We need the part that locks a plug-in relay into a 6.2 mm wide socket and throws it out again. All sizes are from the pivot: two 2 mm bores in walls 4.6 mm apart.

- Relay: 28 x 5 mm, 15 mm high. Its underside is 2.2 mm above the pivot, its near end 1.8 mm to the side.
- Under the relay a slot is free to 14.7 mm sideways and 2.1 mm below the pivot, in the 1.9 mm next to one wall.
- The tower round the part is open from 6.7 mm outward to 0.9 mm inward. Its top falls outward, from 17.5 mm up at the inner side to 16.6 mm at 4.5 mm outward and 15.7 mm at the outer edge. Stops in it allow 16° of swing.
- On the other wall a ridge 2.2 mm high and 1.5 mm wide stands 6.8 to 7.8 mm below the pivot, 3° to the outer side, for holding both end positions.

Lift the relay 3 mm or more; it resists with 6 N. A finger pushes outward, 21 mm up, with 20 N at most. The top carries a clip-on marker tag 6 mm wide.

One piece can hold, lift and click, so I mould it in PA6-GF30 V0, with its profile drawn across the width and a slide for the groove in the horns.

The toe reaches 14.4 mm from the pivot. At 16° its rounded end lifts the relay about 3.5 mm. It is 1.7 mm thick to fit the slot. The 6 N lift bends its root to about 24 MPa. A jammed relay and a full 20 N push would give about 120 MPa, near the strength of moist material, so that is the weak spot.

The head hooks over the relay's top edge and is relieved underneath, so it does not pinch the relay as it rises. Two horns give the finger a hold, and jaws between them grip the tag.

Behind the hub a leaf 1 mm wide rides over the ridge, bending 0.3 mm. Journals of 1.8 mm turn in the 2 mm bores.

The part in build123d (millimetres):

```python
"""Lever. The toe lies under the relay and the head hooks over it; a detent holds the lever shut or open.

Pushed outward, the hook runs clear of the rising relay, and the toe lifts it 3.6.
The origin is not the pivot, which lies at x -14.6, y 2.2; x runs inward under the relay, y down and z across the width."""

from build123d import *

WIDTH = 6.2
SKIN = 0.8
DRAFT = 0.6
PLAY = 0.1
LOW, MID, RIM = SKIN + PLAY, WIDTH / 2, WIDTH - SKIN
TOWER_Y = -15.5
BAY_W = 5.2
PIVOT = (-14.6, 2.2)
PIVOT_D = 2
HUB_R = 1.6
TOE_Z = 3.6
TAG_Y = -16.7
ARM = [(-16.2, 2.2), (-13.9, 1), (-14, -4), (-14.7, -6.5), (-14.7, -16), (-16.7, -16), (-16.7, -14.5),
       (-16.35, -10), (-17.2, -2)]
HEAD = [(-20.3, -14.5), (-16.7, -15.3), (-14.7, -15.5), (-10.4, -15.7), (-10.3, -17.7), (-9.7, -19), (-9.8, -20.3),
        (-10.5, -20.3), (-10.7, -19.4), (-12.6, -19.4), (-13.4, -17.7), (-13, -17.4), (-12.9, TAG_Y), (-19.3, TAG_Y),
        (-19.2, -17.4), (-18.8, -17.7), (-19.7, -19.4), (-21.1, -19.4), (-21.3, -16.6), (-21.2, -15.6), (-20.6, -15.4)]
TOE = [(-14.6, 0.8), (-2.5, 0.6), (-2, 0.2), (-0.5, 0.2), (-0.2, 0.6), (-0.2, 2.4), (-6, 4.1), (-13, 4.1), (-14.6, 3.6)]
RELIEF, RELIEF_Z = [(-12, -15.4), (-10, -17), (-10, -15.4)], MID + BAY_W / 2  # under the hook, for the rising relay
LEAF_ANGLE, DETENT_L, DETENT_W, DETENT_Z, DETENT_H = 12.5, 7.8, 1, 2.7, 0.3  # a leaf behind the hub clicks over a ridge


def drafted(sketch, start, end):
    """The sketch raised from one height to another, narrowing by the draft."""
    solids = [Solid.extrude(Pos(Z=start) * face, (0, 0, end - start)) for face in sketch.faces()]
    neutral = Plane((0, 0, start), z_dir=(0, 0, end - start))
    return [s.draft([f for f in s.faces() if abs(f.normal_at().Z) < 0.5], neutral, DRAFT) for s in solids]


def horn_groove():
    """The groove across the horns of the lever's head."""
    with BuildPart() as groove:
        with BuildSketch(Plane.XY.offset(TOE_Z)):
            Polygon((-22, -40), (-9, -40), (-9, -19.9), (-10.7, -19.9), (-10.9, -19), (-22, -19), align=None)
        extrude(amount=1)
    return groove.part


def hook_relief():
    with BuildSketch() as plan:
        Polygon(*RELIEF, align=None)
    return drafted(plan.sketch, 0, RELIEF_Z)


with BuildSketch() as arm:
    Polygon(*ARM[::-1], align=None)
    with Locations(PIVOT):
        Circle(HUB_R)
with BuildSketch() as head:
    Polygon(*HEAD[::-1], align=None)
    fillet(head.vertices().filter_by(lambda v: v.Y < TOWER_Y), 0.2)
    with Locations((-16.1, TAG_Y)), GridLocations(2.2, 0, 2, 1):  # ribs under the marker tag
        Rectangle(0.5, 0.5)
with BuildPart() as lever:
    for sketch, margin in ((arm.sketch, LOW), (head.sketch, PLAY)):
        add(drafted(sketch, TOE_Z, margin) + drafted(sketch, TOE_Z, WIDTH - margin))
    with BuildSketch(Plane.XY.offset(TOE_Z)):
        Polygon(*TOE, align=None)
        fillet(vertices().group_by(Axis.Y)[0], 0.6)
    extrude(amount=RIM - PLAY - TOE_Z)
    with Locations((*PIVOT, MID)):
        Cylinder(PIVOT_D / 2 - PLAY, WIDTH - PLAY)
    with BuildSketch(Plane(Pos(PIVOT) * Rot(Z=LEAF_ANGLE) * Plane.XZ.location)):  # the detent's leaf
        Polygon((0, DETENT_Z), (DETENT_W / 2, DETENT_Z + DETENT_H), (DETENT_W / 2, TOE_Z), (0, TOE_Z), align=None)
        mirror(about=Plane.YZ)
    extrude(amount=-DETENT_L)
    add([horn_groove(), *hook_relief()], mode=Mode.SUBTRACT)

result = lever.part
```
